We need the lid of a rover's electronics cabinet; water drips on it all day. Only one a year.

The datum is the centre of the cabinet's rim, x across and y to the rear. The cabinet measures 556 mm in x and 396 in y outside. Its rim has M5 threads at x = -225, 0 and 225, y = ±186. A foam gasket lies on the rim, just inside the edge, and spacers at the screws hold the lid 3 mm above it.

On top, two 20 mm square rails run along x at y = ±186 and carry a camera mast of about 2.5 kg. The same six screws pass through rails and lid. An antenna sits at x = 232, y = -15: two M4 threads in its foot, 35 mm either side in y, and a 5 mm cable at its centre.

A vent on the front wall has its top edge 23 mm below the rim.

Water has to leave the edge outside the gasket, so the lid is a shallow tray turned over. It is 5052 sheet of 2.28 mm, laser-cut, folded on four sides and powder coated.

The skirt is 20 mm high overall. With the lid 3 mm above the rim it hangs 14.7 mm down the walls, and stays more than 8 mm above the vent. It clears the cabinet by 1 mm all round, so the lid drops on easily. The corners are left open instead of welded: they lie outside the gasket, so water there does no harm.

The rails need flat metal under them. The top is 402.6 mm deep and its bends begin 196.5 mm from the middle, while the rails' outer edges are at 196.

Six 5.5 mm holes take the rail screws, so rails, lid and spacers are clamped in one stack and the foam carries no mast load. The antenna gets two 4.5 mm holes and a 10 mm one for its cable.

Water creeps under the rails and the antenna, and the sheet alone doesn't keep it out of these nine holes. So the rail screws go in with sealant on their threads, and the antenna's foot is bedded in sealant all round.

The model, in OpenSCAD:

```openscad
// Lid. z = 0 is the underside of its top, 3 mm above the cabinet's rim.

$fn = 96;
eps = 0.01;

THIN = 2.28;
BEND_R = 2.5;
CLEAR_4 = 4.5;
CLEAR_5 = 5.5;
CAB_X = 278;
CAB_Y0 = -263;
CAB_Y1 = 133;
CAB_MID = (CAB_Y0 + CAB_Y1) / 2;
CAB_DEEP = CAB_Y1 - CAB_Y0;
LID_SKIRT = 20;
ROOF_RAIL_Y = [CAB_Y0 + 12, CAB_Y1 - 12];
ROOF_SCREW_X = [-225, 0, 225];
ANTENNA_AT = [232, -80];
ANTENNA_HOLES = [[0, -35], [0, 35]];

LID_SCREWS = [for (x = ROOF_SCREW_X, y = ROOF_RAIL_Y) [x, y - CAB_MID]];
ANTENNA_SCREWS = [for (p = ANTENNA_HOLES) [ANTENNA_AT[0] + p[0], ANTENNA_AT[1] - CAB_MID + p[1]]];

corner = THIN + BEND_R;
x = CAB_X + THIN + 1;
y = CAB_DEEP / 2 + THIN + 1;

// Points of a quarter bend about (cx, THIN - corner), from angle a0 to a1.
function bend(cx, r, a0, a1) =
    let (n = $fn / 4)
    [for (i = [0 : n])
        let (a = a0 + (a1 - a0) * i / n)
        [cx + r * cos(a), THIN - corner + r * sin(a)]];

// Section of the bent sheet: a flat top with a skirt down each side.
module skirt(half) {
    low = THIN - LID_SKIRT;
    c = half - corner;
    polygon(concat(
        [[half, low]],
        bend(c, corner, 0, 90),
        bend(-c, corner, 90, 180),
        [[-half, low], [-half + THIN, low]],
        bend(-c, BEND_R, 180, 90),
        bend(c, BEND_R, 90, 0),
        [[half - THIN, low]]
    ));
}

module fold(half, width) {
    rotate([90, 0, 0])
        linear_extrude(height = width, center = true)
            skirt(half);
}

module holes(d, spots) {
    for (p = spots)
        translate([p[0], p[1], -eps])
            cylinder(d = d, h = THIN + 2 * eps);
}

difference() {
    union() {
        fold(x, 2 * (y - corner));
        rotate([0, 0, 90])
            fold(y, 2 * (x - corner));
    }
    holes(CLEAR_5, LID_SCREWS);
    holes(CLEAR_4, ANTENNA_SCREWS);
    holes(10, [[ANTENNA_AT[0], ANTENNA_AT[1] - CAB_MID]]);
}
```
